The last rotating piece of a robot's wrist, to which users bolt their tools. Distances run back from the tool face.

- Tool side: ISO 9409-1-63-4-M6, 80 mm across, with a 40 H7 recess and a 6 mm pin on the 63 mm circle. Our own tool uses seven M6, at every 45° except where the pin is.
- Reducer side: the output face lies 19 mm back. It is 46 mm across, with six M5 threads on a 27 mm circle and a 4 mm pin hole on the same circle.
- The reducer's fixed case is 63 mm across and ends 23 mm back. A fixed cap ends 26 mm back.
- A 2 mm dimple in the cap's side marks the zero of the axis. This piece needs one like it, which stands beside it at zero, opposite the reducer's pin.
- The reducer is sealed and must not be pressed on.
- Peak torque 36 N m, tilting moment 44 N m.
- Tools are changed often, near weld spatter.
- 300 a year.

Threads that are used again and again decide the material: C45 steel, nickel-plated against rust. All the main faces are round about one axis, so the piece is turned from bar and then drilled, tapped and reamed.

A web 8 mm thick lies between tool side and reducer. Six M5 screws clamp it to the output. At 7 kN each they hold 6 × 7 × 0.15 × 13.5 = 85 N m by friction, over twice the peak. Their heads reach 35.5 mm across and sit in the 40 mm recess, which is 11 mm deep, so a tool's spigot still has room.

Behind the web a 46 mm pilot, 2 mm deep, centres the flange on the output. A 65 mm bore clears the fixed case by 1 mm all round. The rim ends 24 mm back, 2 mm short of the cap. The 4 mm pin hole goes right through the web and is reamed for a press fit here, so the pin only slips into the reducer.

CAD program (CadQuery, mm):

```python
"""Tool flange. z runs forward from the wrist's centre, so the tool face lies at z = 100; J6 is the axis on which the flange turns."""

import cadquery as cq

DRILL_POINT = 0.3  # length of a 118 degree point, in diameters
LEAD_IN = 0.5  # chamfer at the mouth of every seat and on every spigot

WRIST = 100
WRIST_GEAR = dict(spigot=63, output_d=46, output=28, bolt_circle=27)
GEAR_PILOT = 2
J6_AT = 53  # front of the J6 reducer's flange
CAP_END = 74
ISO_FLANGE = dict(d=80, circle=63, recess=40, screw=6, dowel=6)  # ISO 9409-1-63-4-M6, with three more threads on the same circle
J6_OUTPUT = J6_AT + WRIST_GEAR["output"]
FLANGE_WEB = J6_OUTPUT + 8
FLANGE_BACK = CAP_END + 2

# (radius, z) corners
FLANGE_R = ISO_FLANGE["d"] / 2
FLANGE_OUTSIDE = [
    (FLANGE_R - LEAD_IN, FLANGE_BACK),
    (FLANGE_R, FLANGE_BACK + LEAD_IN),
    (FLANGE_R, WRIST - LEAD_IN),
    (FLANGE_R - LEAD_IN, WRIST),
]
SPIGOT_R = (WRIST_GEAR["spigot"] + 2) / 2
OUTPUT_R = WRIST_GEAR["output_d"] / 2
BORE_R = 16 / 2
RECESS_R = ISO_FLANGE["recess"] / 2
FLANGE_INSIDE = [
    (SPIGOT_R + LEAD_IN, FLANGE_BACK),
    (SPIGOT_R, FLANGE_BACK + LEAD_IN),
    (SPIGOT_R, J6_OUTPUT - GEAR_PILOT),
    (OUTPUT_R + LEAD_IN, J6_OUTPUT - GEAR_PILOT),
    (OUTPUT_R, J6_OUTPUT - GEAR_PILOT + LEAD_IN),
    (OUTPUT_R, J6_OUTPUT),
    (BORE_R + LEAD_IN, J6_OUTPUT),
    (BORE_R, J6_OUTPUT + LEAD_IN),
    (BORE_R, FLANGE_WEB - LEAD_IN),
    (BORE_R + LEAD_IN, FLANGE_WEB),
    (RECESS_R, FLANGE_WEB),
    (RECESS_R, WRIST - LEAD_IN),
    (RECESS_R + LEAD_IN, WRIST),
]


def bit(d, depth, drill_d=None, drill_depth=None):
    """A pointed blind hole down from the origin, with a narrower pilot below it if one is given."""
    corners = [(0, 0), (d / 2, 0), (d / 2, -depth)]
    if drill_d:
        corners += [(drill_d / 2, -depth), (drill_d / 2, -drill_depth)]
    tip = (drill_depth or depth) + DRILL_POINT * (drill_d or d)
    return cq.Workplane("XZ").polyline([*corners, (0, -tip)]).close().revolve(360, (0, 0), (0, 1))


# A turned piece with its holes
flange = (
    cq.Workplane("XZ")
    .polyline(FLANGE_OUTSIDE + FLANGE_INSIDE[::-1])
    .close()
    .revolve(360, (0, 0), (0, 1))
)

# Screws and dowel of the J6 output, through the web
output_holes = (
    cq.Workplane("XY", origin=(0, 0, J6_OUTPUT))
    .polarArray(WRIST_GEAR["bolt_circle"] / 2, 30, 360, 6)
    .circle(5.5 / 2)
    .extrude(FLANGE_WEB - J6_OUTPUT)
)
output_dowel = (
    cq.Workplane("XY", origin=(0, 0, J6_OUTPUT))
    .center(WRIST_GEAR["bolt_circle"] / 2, 0)
    .circle(4 / 2)
    .extrude(FLANGE_WEB - J6_OUTPUT)
)
flange = flange.cut(output_holes).cut(output_dowel)

# Seven M6 threads and a dowel hole in the tool face
thread = bit(ISO_FLANGE["screw"], 12, 5, 15).translate((ISO_FLANGE["circle"] / 2, 0, WRIST))
for k in range(1, 8):
    flange = flange.cut(thread.rotate((0, 0, 0), (0, 0, 1), 90 + 45 * k))
flange = flange.cut(bit(ISO_FLANGE["dowel"], 8, 5.8, 8.6).translate((0, ISO_FLANGE["circle"] / 2, WRIST)))

# One of two dimples that stand side by side at the zero of an axis
zero_mark = bit(2, 1).rotate((0, 0, 0), (0, 1, 0), -90).translate((-FLANGE_R, 0, CAP_END + 5))

result = flange.cut(zero_mark)
```
